Design the body of a small bag conveyor, 1,500 a year. Datum: mid-length, mid-width, at the rollers' axis height; x toward the infeed, z up.

- Belt: endless, 150 wide, its top run's underside at z 25. It must go on over one side.
- Drive-shaft seats inside both sides at x -373, each on two M6 studs 27 apart; they shift 10 outward to tension a chain.
- Countershaft at x -211, z -5: three M4 screws per side on radius 21.5, one straight below. Rear side: 35 opening; 3 mm dowels at x -238 and -184, z -15; M3 at (-184, -25) and (-238, 15); M4 at (-263, 12) and (-159, 12).
- Tail axle, 12 thick, sliding x 333 to 377, drawn outward by M5 screws at y ±92.
- M8 square-neck bolts at x ±265, z -41.
- Infeed plate: M3 at x 297 and 381, z 16.

Inside width 157. Rails lie at z -64. Load 50 N, as far out as x 440. Wiped daily.

Nearly every neighbour bolts to a side wall, so I make deck and sides from one sheet: 1.5 mm 304, punched and folded to a channel 160 wide. Punching makes the many holes and the four pressed ribs on the ends of the sides without a dedicated die.

The deck runs from x -345 to 285 at the belt's level. Beyond it the tail end stays open. The flanges that take the tension screws fold outward, to y 99, so nothing ties the sides together there and an endless belt can pass over one side.

The sides reach down to z -59, 5 mm above the rails. With 50 N at x 440, the lever to the bolt is 175 mm. Two sides 84 deep have a modulus of 3,528 mm³; the bolt holes take a sixth off it, so the stress is about 3 MPa.

The drive seats get slots 20 long for chain tension. One dowel hole is round and the other a short slot, so the pitch of the dowels cannot bind.

The part in CadQuery (millimetres):

```python
"""Bed."""

from math import cos, hypot, radians, sin
import cadquery as cq

SHEET = 1.5
SHAFT = 12
B6201 = (12, 32, 10)
SPIGOT_WALL = 1.5
DOWEL = 3
ROLLER_D = 50
ROLLER_X = -373
BED_W, BED_ENDS, DECK_ENDS, BED_BOTTOM, BED_KNEE = 160, (-410, 407), (-345, 285), -59, 285
BED_Y = BED_W / 2
DECK = ROLLER_D / 2
RIB_FROM, RIB_TO, RIB_W, RIB_H = (290, -39), (384, -18), 5, 2
BOLT_X = 265
BOLT_Z = -41
STUD_PITCH = 27
TAIL_SLOT = (333, 377)
TENSION_Y = 92
LUG_X, LUG_Y, LUG_ZS = BED_ENDS[1] + 2 * SHEET, 99, (-32, 8)  # the flanges that take the tension screws
INFEED_SCREWS, INFEED_SCREW_Z = (297, 381), 16
DRIVE_X = -211
COUNTER_Z = -5
SEAT_R = 21.5
BOX_W = 60
BOX_WALL = 6
BOX_X = (BOX_W - BOX_WALL) / 2
BOX_DOWELS, BOX_FIXINGS = [(s * BOX_X, -10) for s in (-1, 1)], [(s * BOX_X, -s * 20) for s in (-1, 1)]
STRAP_X, STRAP_Z = 52, 17

TRIPOD = (90, 210, 330)


def rib(plane, length, width, height):
    """A pressed rib on the plane, by the sizes of its flat top."""
    return cq.Workplane(plane).slot2D(length + 2 * height, width + 2 * height).extrude(height, taper=45)


RIB_MID = ((RIB_FROM[0] + RIB_TO[0]) / 2, (RIB_FROM[1] + RIB_TO[1]) / 2)
RIB_RUN, RIB_RISE = RIB_TO[0] - RIB_FROM[0], RIB_TO[1] - RIB_FROM[1]
RIB_L = hypot(RIB_RUN, RIB_RISE)
SEAT_SCREWS = [(DRIVE_X - SEAT_R * cos(radians(a)), COUNTER_Z - SEAT_R * sin(radians(a))) for a in TRIPOD]

(left, right), top = BED_ENDS, DECK - 4

side = (
    cq.Workplane("XZ", origin=(0, BED_Y, 0))
    .polyline([(left, top), (left, -31), (-BED_KNEE, BED_BOTTOM), (BED_KNEE, BED_BOTTOM), (right, LUG_ZS[0]), (right, top)])
    .close()
    .extrude(SHEET)
    .edges("|Y").edges("<X").edges(">Z").fillet(20)
    .edges("|Y").edges("<X").edges("<Z").fillet(8)
    .edges("|Y").edges(">X").edges(">Z").fillet(6)
)

# folded outward, so the bed stays open for an endless belt
lug = (
    cq.Workplane("XY", origin=(0, 0, LUG_ZS[0]))
    .moveTo(right - 1, BED_Y - SHEET)
    .lineTo(right, BED_Y - SHEET)
    .tangentArcPoint((LUG_X, BED_Y + SHEET), relative=False)
    .lineTo(LUG_X, LUG_Y)
    .lineTo(LUG_X - SHEET, LUG_Y)
    .lineTo(LUG_X - SHEET, BED_Y + SHEET)
    .tangentArcPoint((right, BED_Y), relative=False)
    .lineTo(right - 1, BED_Y)
    .close()
    .extrude(LUG_ZS[1] - LUG_ZS[0])
    .edges("|X and >Y").fillet(3)
    .faces(">X").workplane(origin=(LUG_X, TENSION_Y, 0)).hole(5.5, SHEET)
)
side = side.union(lug)

deck = (
    cq.Workplane("YZ", origin=(DECK_ENDS[0], 0, 0))
    .moveTo(-BED_Y, top - 1)
    .lineTo(-BED_Y, DECK - 2 * SHEET)
    .tangentArcPoint((-BED_Y + 2 * SHEET, DECK), relative=False)
    .lineTo(BED_Y - 2 * SHEET, DECK)
    .tangentArcPoint((BED_Y, DECK - 2 * SHEET), relative=False)
    .lineTo(BED_Y, top - 1)
    .lineTo(BED_Y - SHEET, top - 1)
    .lineTo(BED_Y - SHEET, DECK - 2 * SHEET)
    .tangentArcPoint((BED_Y - 2 * SHEET, DECK - SHEET), relative=False)
    .lineTo(-BED_Y + 2 * SHEET, DECK - SHEET)
    .tangentArcPoint((-BED_Y + SHEET, DECK - 2 * SHEET), relative=False)
    .lineTo(-BED_Y + SHEET, top - 1)
    .close()
    .extrude(DECK_ENDS[1] - DECK_ENDS[0])
)
bed = side.union(side.mirror("XZ")).union(deck)

openings = (
    cq.Workplane("XZ")
    .pushPoints([(ROLLER_X - STUD_PITCH / 2 - 5, 0), (ROLLER_X + STUD_PITCH / 2 - 5, 0)])
    .slot2D(20, 6.6)
    .pushPoints([(sum(TAIL_SLOT) / 2, 0)])
    .slot2D(TAIL_SLOT[1] - TAIL_SLOT[0] + SHAFT + 0.3, SHAFT + 0.3)
    .pushPoints([(-BOLT_X, BOLT_Z), (BOLT_X, BOLT_Z)])
    .rect(8.5, 8.5)  # DIN 603 M8 square neck
    .pushPoints(SEAT_SCREWS)
    .circle(4.5 / 2)
    .pushPoints([(x, INFEED_SCREW_Z) for x in INFEED_SCREWS])
    .circle(4.2 / 2)  # clinch nuts M3
    .extrude(BED_Y, both=True)
)
bed = bed.cut(openings)

# in the rear side only, round the countershaft: opening, screw holes and dowel holes
drive = (
    cq.Workplane("XZ", origin=(DRIVE_X, 0, COUNTER_Z))
    .circle(B6201[1] / 2 + SPIGOT_WALL)
    .pushPoints([(-STRAP_X, STRAP_Z), (STRAP_X, STRAP_Z)])
    .circle(4.5 / 2)
    .pushPoints(BOX_FIXINGS)
    .circle(3.4 / 2)
    .pushPoints(BOX_DOWELS[:1])
    .circle((DOWEL + 0.05) / 2)
    .pushPoints(BOX_DOWELS[1:])
    .slot2D(DOWEL + 1.5, DOWEL + 0.05)
    .extrude(-BED_Y)
)
bed = bed.cut(drive)

for sx in (-1, 1):
    for sy in (-1, 1):
        outside, inside = [
            cq.Plane(origin=(sx * RIB_MID[0], sy * y, RIB_MID[1]), xDir=(RIB_RUN, 0, sx * RIB_RISE), normal=(0, sy, 0))
            for y in (BED_Y, BED_Y - SHEET)
        ]
        bed = bed.union(rib(outside, RIB_L, RIB_W, RIB_H)).cut(rib(inside, RIB_L, RIB_W, RIB_H))

result = bed
```
